The energy chain of a travelling gantry lays its lower run on top of a beam and needs a guide there. Two are wanted a year.

- Datum: midway between the two M6 screws of the chain's fixed end. They stand 24 mm apart along the chain.
- Chain: 78 mm wide, 35 mm high, riding about 1 mm above the surface its end is screwed to. Its lower run reaches up to 530 mm forward of the datum; beyond that it curves upward.
- Beam: flat top, 120 mm wide, with slots for M6 nuts on the chain's centreline and 40 mm either side of it.
- A stop bracket begins 587 mm forward of the datum.
- The chain must not wander off the beam or rub on screw heads.
- Load: the chain with its hoses, a few kilograms.

The load is small, so this is a guide more than a support. A strip of 2 mm aluminium with two bends gives floor and walls in one piece: laser-cut and bent, with no tooling for two a year.

It is 110 mm wide, which fits the 120 mm beam and leaves 14 mm on each side of the chain. The walls are 40 mm high, so they cover the chain's full height. The inside bend radius is 2 mm, equal to the thickness.

At 660 mm long it starts 577 mm forward of the datum, 10 mm short of the stop bracket, and supports the whole lower run.

Four 6.6 mm holes meet the beam's slots, 15 mm from the ends. There the chain has already lifted in front, or has ended behind, so it never touches the heads. Two more holes take the chain's fixed end.

CAD program (CadQuery, mm):

```python
"""Chain trough. Its origin is the middle of the front end, on the beam's top; x runs rearward, and the brief's datum lies at x = 577."""

from math import radians, sin
import cadquery as cq

SIDES = (-1, 1)
CLEAR = {4: 4.5, 5: 5.5, 6: 6.6, 8: 9, 10: 11, 12: 13.5}  # ISO 273 medium
CELL = 40
CHAIN_RISE, CHAIN_BEND, BEND_PINS = 141, 36, 5
CHAIN_PITCH = CHAIN_RISE / sum(sin(radians(CHAIN_BEND * k)) for k in range(BEND_PINS))
CHAIN_GRID = 24
TRAVEL_CHAIN_BEND = 11  # the first pin of the bend
TRAVEL_BEND_Y = 1090
TRAVEL_CHAIN_Y = TRAVEL_BEND_Y + TRAVEL_CHAIN_BEND * CHAIN_PITCH
TROUGH_Y0, TROUGH_L, TROUGH_W, TROUGH_H, TROUGH_T, TROUGH_R = 1040, 660, 110, 40, 2, 2
TROUGH_SCREWS = [(along, s * CELL) for along in (15, TROUGH_L - 15) for s in SIDES]
CHAIN_HOLES = [(s * CHAIN_GRID / 2, 0) for s in SIDES]
TROUGH_HOLES = TROUGH_SCREWS + [(TRAVEL_CHAIN_Y + CHAIN_PITCH / 2 - TROUGH_Y0 + x, y) for x, y in CHAIN_HOLES]

channel = (
    cq.Workplane("XY")
    .box(TROUGH_L, TROUGH_W - 2 * TROUGH_T, TROUGH_H, centered=(False, True, False))
    .edges("|X and <Z")
    .fillet(TROUGH_R)
    .translate((0, 0, TROUGH_T))
)
trough = (
    cq.Workplane("XY")
    .box(TROUGH_L, TROUGH_W, TROUGH_H, centered=(False, True, False))
    .edges("|X and <Z")
    .fillet(TROUGH_R + TROUGH_T)
    .cut(channel)
)
holes = cq.Workplane("XY").pushPoints(TROUGH_HOLES).circle(CLEAR[6] / 2).extrude(TROUGH_H)

result = trough.cut(holes)
```
